This piece holds a forklift's steering column to the dash. Datum: on the dash's mounting face, below the column, level with the underside of a 6 mm plate that carries the column and will be cut to suit your piece.

- Mounting face: four M6 threads, 96 mm to each side, 12 and 53 mm down.
- Column: centre 37 mm out from the face at the plate, leaning 9.5° outward going up.
- Under the plate hangs an angle sensor, 48 mm in diameter, down to about 47 mm. Its clamping screw is reached from the right with a short key.
- A cable bush 18 mm across sits 42 mm to the right of the column.

Worst load: the driver hauls himself up by the steering wheel, 500 N away from the face at 261 mm above the datum. We need 300 a year, and the screws must be reachable from the driver's side.

The sensor has to hang free between the face and whatever holds the plate, so the bracket is a hat section around it: 130 mm wide, 70 mm deep and 65 mm high. Inside, 118 mm leaves room for the sensor, the cable bush and a key. The leaning sensor clears the mounting face and the front web by about 5 mm each.

The ears turn outward to 108 mm, which puts all four screws in the open, facing the driver.

The pull tries to turn the bracket about its lower edge: 500 x 326 / 53 = 3.1 kN on the upper two screws, 1.5 kN each. Each screw sits 31 mm from the side wall, so the ear bends with 48 Nm. At 6 mm thick that is 122 MPa in S235; 3 mm would see four times as much and yield.

It is laser-cut and folded in four bends of 6 mm inside radius. The holes stay over 20 mm from the bends.

The part in CadQuery (millimetres):

```python
"""Column bracket.

The origin is on the mounting face, 15 mm above the brief's datum, which is z = -15.
x is to the right, z up the face, and the driver is toward -y.
"""

import cadquery as cq

CLEAR = {3: 3.4, 5: 5.5, 6: 6.6, 8: 9, 10: 11, 12: 13.5, 16: 17.5}
SHEET = 6
BRACKET_HALF, BRACKET_EAR, BRACKET_DEEP, BRACKET_Z = 65, 108, 70, (-80, -15)
BRACKET_SCREWS = [(x, z) for x in (-96, 96) for z in (-27, -68)]


def upright_edges(body, corners):
    """The edges along Z that stand on the given (x, y) corners."""
    return body.edges("|Z").filter(
        lambda e: (round(e.Center().x), round(e.Center().y)) in corners
    )


h, ear = BRACKET_HALF, BRACKET_EAR
inner = h - SHEET
floor = SHEET - BRACKET_DEEP

bracket = (
    cq.Workplane("XY", origin=(0, 0, BRACKET_Z[0]))
    .polyline([
        (-ear, -SHEET), (-h, -SHEET), (-h, -BRACKET_DEEP),
        (h, -BRACKET_DEEP), (h, -SHEET), (ear, -SHEET),
        (ear, 0), (inner, 0), (inner, floor),
        (-inner, floor), (-inner, 0), (-ear, 0),
    ])
    .close()
    .extrude(BRACKET_Z[1] - BRACKET_Z[0])
)

# bends: inside radius SHEET, outside radius 2 * SHEET
inside = [(-h, -SHEET), (h, -SHEET), (-inner, floor), (inner, floor)]
outside = [(-inner, 0), (inner, 0), (-h, -BRACKET_DEEP), (h, -BRACKET_DEEP)]
bracket = upright_edges(bracket, inside).fillet(SHEET)
bracket = upright_edges(bracket, outside).fillet(2 * SHEET)

screws = (
    cq.Workplane("XZ")
    .pushPoints(BRACKET_SCREWS)
    .circle(CLEAR[6] / 2)
    .extrude(SHEET)
)

result = bracket.cut(screws)
```
